A finger-turned latch holds a glass inner door shut against its soft seal. It turns on a 10 mm journal, 4.5 mm long, in front of a 22 mm flange whose face is the datum; a 20 mm magnet sits on the journal's end, holds a bowed spring washer of 19 mm against the latch, and must stay exposed in front, up to 19.5 mm. On the fixed frame, a catch 13 mm wide has its middle 40 mm from the axis: its ramp pushes the latch back over 4 mm, ends in a flat 4 mm in front of the datum, and presses with up to 20 N. Beside that catch, whatever else turns must stay within 33 mm of the axis. The air is humid, the latch sees 180 °C dry heat, and 2,500 are made a year.

180 °C rules out the common moulding plastics, so the knob is injection moulded in PPS-GF40, with 1° of draft.

Its base is a 4 mm disc of 40 mm diameter, as the catch's flat stands 4 mm in front of the datum. A bolt 12 mm wide grows out of it to 46 mm, across nearly the whole catch. At the disc's rim 20 N gives 20 × 20 ÷ (12 × 4²/6) = 12.5 MPa. One long front edge of the bolt is bevelled by 1.8 mm to find the ramp.

Two thin wings, 64 mm across, give the fingers leverage. Their 65 mm root still passes the catch within the 33 mm allowed.

The hub's bore is 10.3 mm for free running. Above it a 22 mm well takes the magnet and washer, with a wall of 2.5 to 3 mm. The knob ends at 17 mm, so the magnet stands 2.5 mm proud.

The model, in CadQuery:

```python
"""Knob."""

import math

import cadquery as cq

PIVOT_X = 304
STUD_U = 264
STUD_D = 10
KNOB_T = 4
BOLT_W = 12
WINGS = 64

# A disc with the bolt, two wings for the fingers and a well for the magnet; it bears on its bush, clear of the pane
reach, high = PIVOT_X - STUD_U + 6, 17

disc_r, wing_r, corner_r = 20, 4, 3
wing_y = (WINGS + 1) / 2 - wing_r  # centre of the wing's round end
root_y = math.sqrt(disc_r**2 - wing_r**2)  # where the wing leaves the disc
bolt_y = BOLT_W / 2
bolt_x = -math.sqrt(disc_r**2 - bolt_y**2)  # where the bolt leaves the disc
diagonal = disc_r / math.sqrt(2)

knob = (
    cq.Workplane("XY")
    .moveTo(wing_r, -root_y)
    .threePointArc((disc_r, 0), (wing_r, root_y))
    .lineTo(wing_r, wing_y)
    .threePointArc((0, wing_y + wing_r), (-wing_r, wing_y))
    .lineTo(-wing_r, root_y)
    .threePointArc((-diagonal, diagonal), (bolt_x, bolt_y))
    .lineTo(-reach + corner_r, bolt_y)
    .tangentArcPoint((-reach, bolt_y - corner_r), relative=False)
    .lineTo(-reach, -bolt_y + corner_r)
    .tangentArcPoint((-reach + corner_r, -bolt_y), relative=False)
    .lineTo(bolt_x, -bolt_y)
    .threePointArc((-diagonal, -diagonal), (-wing_r, -root_y))
    .lineTo(-wing_r, -wing_y)
    .threePointArc((0, -wing_y - wing_r), (wing_r, -wing_y))
    .close()
    .extrude(KNOB_T, taper=1)
)

grip_r, blade_r = 14, 3.5 / 2
blade_y = WINGS / 2 - blade_r
blade_root_y = math.sqrt(grip_r**2 - blade_r**2)

grip = (
    cq.Workplane("XY", origin=(0, 0, KNOB_T))
    .moveTo(blade_r, -blade_root_y)
    .threePointArc((grip_r, 0), (blade_r, blade_root_y))
    .lineTo(blade_r, blade_y)
    .threePointArc((0, blade_y + blade_r), (-blade_r, blade_y))
    .lineTo(-blade_r, blade_root_y)
    .threePointArc((-grip_r, 0), (-blade_r, -blade_root_y))
    .lineTo(-blade_r, -blade_y)
    .threePointArc((0, -blade_y - blade_r), (blade_r, -blade_y))
    .close()
    .extrude(high - KNOB_T, taper=1)
)
knob = knob.union(grip).faces(">Z").edges().fillet(0.8)

# the bolt's lead-in
lead_in = (
    cq.Workplane("YZ", origin=(-reach, 0, 0))
    .polyline([(-BOLT_W / 2, KNOB_T - 1.8), (0, KNOB_T), (-BOLT_W / 2, KNOB_T)])
    .close()
    .extrude(reach / 2)
)

# (diameter, z) outline
profile = [(0, 0), (STUD_D + 0.3, 0), (STUD_D + 0.3, KNOB_T), (22, KNOB_T), (22.6, high), (0, high)]
well = (
    cq.Workplane("XZ")
    .polyline([(d / 2, z) for d, z in profile])
    .close()
    .revolve(360, (0, 0, 0), (0, 1, 0))
)

result = knob.cut(lead_in).cut(well)
```
